The cover closes an outdoor transformer relay's 86 mm oil chamber and carries its works below and IP65 terminals above. From the chamber's centre at the joint, x toward the transformer, it meets four M6 screws on a 112 mm circle at 45 degrees, a 4 mm dowel at x -56 and the body's 93x3 mm O-ring; the frame's M4 screws at x 2 and 14, y ±28.5; M10x1 fittings at (-11.5, 35) and (-23, -33); a G1/4 gas cock at (-43, -17); 9 mm terminal sleeves at x 14.5 and 32.5, y ±9.5; an M5 earth screw at (55, -22); M25 entries 20 mm up at (81, 0) and (38, 70); and the lid's M5 screws, 58x111 mm apart about x 33, 44 mm up. We need 2,000 a year from tools without slides, for 100 °C oil tested at 2.5 bar.

Ports and seal seats cut through the casting's skin, where gas trapped by pressure casting could let oil out. The cover is therefore gravity die cast in A356 aluminium, then machined and painted.

Outer walls and cable-entry bosses widen down to the joint at 1.5 degrees, and the box narrows toward its floor, so the die opens straight. The end faces of the two M25 entries are drawn upright, as milled; the casting needs stock on them that widens down at the same angle. The raised arrow's sides, 0.8 mm high, are drawn upright too and need that draft in the die.

The roof is 9 mm thick, which leaves the M10 fittings 8.5 mm after spot facing. Under it is a hollow 6 mm deep for the gas. The cock's port stops 3 mm above the joint and breaks sideways into the top of this hollow. Two pads in the hollow take the frame's screws in blind holes, which cannot leak.

On test the cover lifts with about 0.25 × π × 50² = 1,960 N, or 490 N a screw. Two stand in the box; their holes reach the joint outside the O-ring, so their seats are faced for sealing washers.

CAD program (build123d, mm):

```python
"""Cover. Z points up; the joint with the body lies at z = 113 (TOP_Z), not at 0."""

from math import cos, radians, sin, tan
from build123d import *

M4 = (4, 0.7)
M5 = (5, 0.8)
M10 = (10, 1)
M25 = (25, 1.5)  # cable entry, EN 60423
G14 = (13.157, 1.337)
DRAFT = 1.5
DIE_DRAFT = 3
SLOPE = tan(radians(DRAFT))
SPOT = 0.5
WALL = 5
BLEND = 3
EDGE = 1.5
CHAMBER_R = 43
TOP_Z = 113
COVER_D = 125
COVER_CIRCLE = 112
ROOT = 2
DOWEL_AT = (-COVER_CIRCLE / 2, 0)
DOWEL_HOLE = 4.5
DOWEL_DEEP = 6
RIM_Z, DECK_Z, DECK_R = 125, 128, 49
ROOF_Z, BOX_FLOOR = 119, 119
BOX_X, BOX_TOP, LID_SCREWS, BOX_R = 33, 157, (58, 111), 5.5
BOX_WALL, POST_R, LID_TAP = 4.5, 8, 11
ENTRY_Z, ENTRY_W, PLUG_X, PLUG_Y, GLAND_X = 133, 37, 38, 70, 81
ROD_AT, AIR_AT, COCK_AT = (-11.5, 35), (-23, -33), (-43, -17)
COCK_Z = 132
COCK_BOSS = 25
COCK_SPOT = 22
COCK_TAP, COCK_PORT, PORT_TAP, PORT_SPOT = 11, 16, 11.5, 14
ARROW_AT, ARROW, ARROW_H = (-37.5, 20), [(0, 0), (10, -5), (7, 0), (10, 5)], 0.8  # points to the conservator
PAIRS, TERMINAL_PITCH = [(23.5, 9.5), (23.5, -9.5)], 18  # trip on terminals 1 and 2, alarm on 3 and 4
TERMINALS = [(x + s * TERMINAL_PITCH / 2, y) for x, y in PAIRS for s in (-1, 1)]
TERMINAL_HOLE, TERMINAL_SPOT, TERMINAL_SEAT = 9.5, 16, 19.5  # faced below and above
BUSH_GLAND_D = 14.5
BUSH_GLAND = 1.5
EARTH_AT, EARTH_Z, EARTH_BOSS, EARTH_TAP = (55, -22), 130, 14, 11
FRAME_SCREWS, FRAME_TAP = [(x, y) for y in (-28.5, 28.5) for x in (2, 14)], 9
SCREW_HOLE, SCREW_SPOT = 6.6, 12
BOX_SEAT_Z = 127.5  # two cover screws stand in the box, on bonded seals
FRAME_T = 2
FRAME_IN = 18
FRAME_OUT = FRAME_IN + FRAME_T
FOOT_XS = (-3, 19)
DOWN = (Align.CENTER, Align.CENTER, Align.MAX)
FLIP = Rot(180, 0, 0)


def polar(r, angle, centre=(0, 0)):
    return centre[0] + r * cos(radians(angle)), centre[1] + r * sin(radians(angle))


COVER_SCREWS = [polar(COVER_CIRCLE / 2, a) for a in (135, 225, 315, 45)]
SCREW_SEATS = [(COVER_SCREWS[:2], RIM_Z), (COVER_SCREWS[2:], BOX_SEAT_Z)]
QUARTERS = [(1, 1), (-1, 1), (-1, -1), (1, -1)]
LID_CORNERS = [(i * LID_SCREWS[0] / 2, j * LID_SCREWS[1] / 2) for i, j in QUARTERS]
PLUG_FACE = Plane((PLUG_X, PLUG_Y, ENTRY_Z), (-1, 0, 0), (0, 1, 0))
GLAND_FACE = Plane((GLAND_X, 0, ENTRY_Z), (0, 1, 0), (1, 0, 0))
SPARE_FACE = Plane((PLUG_X, (ENTRY_Z - TOP_Z) * SLOPE - PLUG_Y, ENTRY_Z), (1, 0, 0), (0, -1, SLOPE))
ENTRIES = [(PLUG_FACE, 15), (GLAND_FACE, 19.5)]  # face, depth through the wall


def drill(d, depth):
    """A flat-ended hole down from each current location."""
    Cylinder(d / 2, depth, align=DOWN, mode=Mode.SUBTRACT)


def tap(thread, depth):
    """A blind tapped hole, drilled two pitches deeper."""
    d, pitch = thread
    drill(d, depth)
    drill(d - pitch, depth + 2 * pitch)


def tap_drill(thread):
    return round(thread[0] - thread[1], 1)


def outline(*points):
    """A polygon; a point's third number rounds that corner."""
    with BuildSketch() as sketch:
        Polygon(*[p[:2] for p in points], align=None)
        for p in points:
            if len(p) == 3:
                fillet(sketch.vertices().sort_by_distance((p[0], p[1], 0))[0], p[2])
    return sketch.sketch


def turned(*points):
    """An outline of (radius, height) revolved about Z."""
    with BuildPart() as part:
        with BuildSketch(Plane.XZ):
            add(outline(*points))
        revolve(axis=Axis.Z)
    return part.part


def drafted(sketch, height, angle):
    """A sketch extruded up or down from z = 0, its sides leaning in by angle."""
    with BuildPart() as part:
        extrude(sketch, height, dir=(0, 0, 1))
        draft(part.faces().filter_by(Axis.Z, reverse=True), Plane.XY, angle if height > 0 else -angle)
    return part.part


def box_corners(reach, post=None):
    """The box seen from above, so far outside its screws; with post, it passes that far inside them."""
    x, y = LID_CORNERS[0]
    corner = [(x + reach, y + reach, reach)]
    if post:
        corner = [(x + reach, y - post, ROOT), (x - post, y - post, 0.8 * post), (x - post, y + reach, ROOT)]
    return [(i * u, j * v, r) for i, j in QUARTERS for u, v, r in corner[::i * j]]


def box_plan(reach, post=None):
    return outline(*box_corners(reach, post))


def entry_outline(r):
    """A cable entry's boss: round above, and drafted down past the parting."""
    (x, y), low = polar(r, DRAFT), TOP_Z - ENTRY_Z - BLEND
    foot = x + (y - low) * SLOPE
    with BuildSketch() as sketch:
        with BuildLine():
            ThreePointArc((x, y), (0, r), (-x, y))
            Polyline((-x, y), (-foot, low), (foot, low), (x, y))
        make_face()
    return sketch.sketch


def entry_boss():
    with BuildPart() as boss:
        extrude(entry_outline(ENTRY_W / 2), ENTRY_W / 2, dir=(0, 0, -1))
        fillet(boss.edges().group_by(Axis.Z)[-1].sort_by(Axis.Y)[1:], EDGE)
    return boss.part


def gas_dome():
    """The hollow under the cover, with two pads left for the frame."""
    with BuildSketch() as dome:
        Circle(CHAMBER_R)
        with Locations((sum(FOOT_XS) / 2, CHAMBER_R), (sum(FOOT_XS) / 2, -CHAMBER_R)):
            Rectangle(FOOT_XS[1] - FOOT_XS[0], 2 * (CHAMBER_R - FRAME_OUT - 1), mode=Mode.SUBTRACT)
        fillet(dome.vertices().filter_by(lambda v: abs(v.Y) > 1), BLEND)
    hollow = drafted(dome.sketch, ROOF_Z - TOP_Z, DIE_DRAFT)
    return hollow.fillet(1, hollow.edges().group_by(Axis.Z)[-1])


def cover_casting():
    r, low = COVER_D / 2, TOP_Z - WALL
    with BuildPart() as cover:
        with Locations((BOX_X, 0, BOX_TOP)):
            add(drafted(box_plan(BOX_R), low - BOX_TOP, -DRAFT))
        with Locations(PLUG_FACE, GLAND_FACE, SPARE_FACE):
            add(entry_boss())
        fillet(cover.edges(Select.NEW).filter_by_position(Axis.Z, TOP_Z, BOX_TOP), ROOT)
        split(bisect_by=Plane.XY.offset(TOP_Z))
        add(turned((0, TOP_Z), (r, TOP_Z), (r - (RIM_Z - TOP_Z) * SLOPE, RIM_Z, EDGE),
                   (DECK_R + EDGE, RIM_Z, BLEND), (DECK_R - EDGE, DECK_Z, BLEND), (0, DECK_Z)))
        fillet(cover.edges(Select.NEW).filter_by_position(Axis.Z, TOP_Z + 1, BOX_TOP), ROOT)
        with Locations(COCK_AT):
            add(turned((0, RIM_Z - 1), (COCK_BOSS / 2 + 1, RIM_Z - 1), (COCK_BOSS / 2, COCK_Z, 1), (0, COCK_Z)))
        fillet(cover.edges(Select.NEW), ROOT)
        with Locations((BOX_X, 0, BOX_TOP)):
            add(drafted(box_plan(BOX_R - BOX_WALL, POST_R), BOX_FLOOR - BOX_TOP, DRAFT), mode=Mode.SUBTRACT)
        fillet(cover.edges(Select.LAST).group_by(Axis.Z)[0], 0.9)
        with BuildSketch(Plane.XZ.rotated((0, 0, -90))):  # the deck runs on inside the box
            add(outline((0, TOP_Z), (DECK_R + 1, TOP_Z), (DECK_R - 1, DECK_Z, ROOT), (0, DECK_Z)))
        revolve(axis=Axis.Z, revolution_arc=180)
        with BuildSketch(Plane.XY.offset(BOX_FLOOR)):  # seats of the two screws in the box
            with PolarLocations(COVER_CIRCLE / 2 - WALL, 2, -45, 180):
                SlotCenterToCenter(2 * WALL, SCREW_SPOT + BLEND)
        extrude(amount=BOX_SEAT_Z - BOX_FLOOR, taper=DIE_DRAFT)
        with BuildSketch(Plane((*EARTH_AT, BOX_FLOOR))):
            SlotCenterToCenter(2 * WALL, EARTH_BOSS)
        extrude(amount=EARTH_Z - BOX_FLOOR, taper=DIE_DRAFT)
        with BuildSketch(Plane((*ARROW_AT, DECK_Z))):
            Polygon(*ARROW, align=None)
        extrude(amount=ARROW_H)
        with Locations((0, 0, TOP_Z)):
            add(gas_dome(), mode=Mode.SUBTRACT)
    return cover.part


with BuildPart() as cover:
    add(cover_casting())
    with Locations((0, 0, DECK_Z)):
        for places, z in SCREW_SEATS:
            with Locations(*places):
                drill(SCREW_SPOT, DECK_Z - z + SPOT)
                drill(SCREW_HOLE, DECK_Z - TOP_Z)
        with Locations(ROD_AT, AIR_AT):
            drill(PORT_SPOT, SPOT)
            drill(M10[0], PORT_TAP)
            drill(tap_drill(M10), DECK_Z - TOP_Z)
        with Locations(*TERMINALS):
            drill(BUSH_GLAND_D, SPOT + BUSH_GLAND)
            drill(TERMINAL_HOLE, DECK_Z - ROOF_Z)
    with BuildSketch(Plane.XY.offset(DECK_Z)), Locations(*PAIRS):
        SlotCenterToCenter(TERMINAL_PITCH, TERMINAL_SEAT)
    extrude(amount=-SPOT, mode=Mode.SUBTRACT)
    with Locations(Pos(*DOWEL_AT, TOP_Z) * FLIP):
        drill(DOWEL_HOLE, DOWEL_DEEP)
    with Locations((0, 0, ROOF_Z + SPOT)), Locations(*TERMINALS):
        drill(TERMINAL_SPOT, 2 * SPOT)
    with Locations((*COCK_AT, COCK_Z)):  # the port opens sideways into the top of the gas dome
        drill(COCK_SPOT, SPOT)
        drill(G14[0], COCK_TAP)
        drill(tap_drill(G14), COCK_PORT)
    with Locations((BOX_X, 0, BOX_TOP)), Locations(*LID_CORNERS):
        tap(M5, LID_TAP)
    with Locations((*EARTH_AT, EARTH_Z)):
        drill(SCREW_SPOT, SPOT)
        tap(M5, EARTH_TAP)
    with Locations(*FRAME_SCREWS), Locations(Pos(0, 0, TOP_Z) * FLIP):
        tap(M4, FRAME_TAP)
    for face, depth in ENTRIES:
        with Locations(face):
            drill(M25[0], depth)

result = cover.part
```
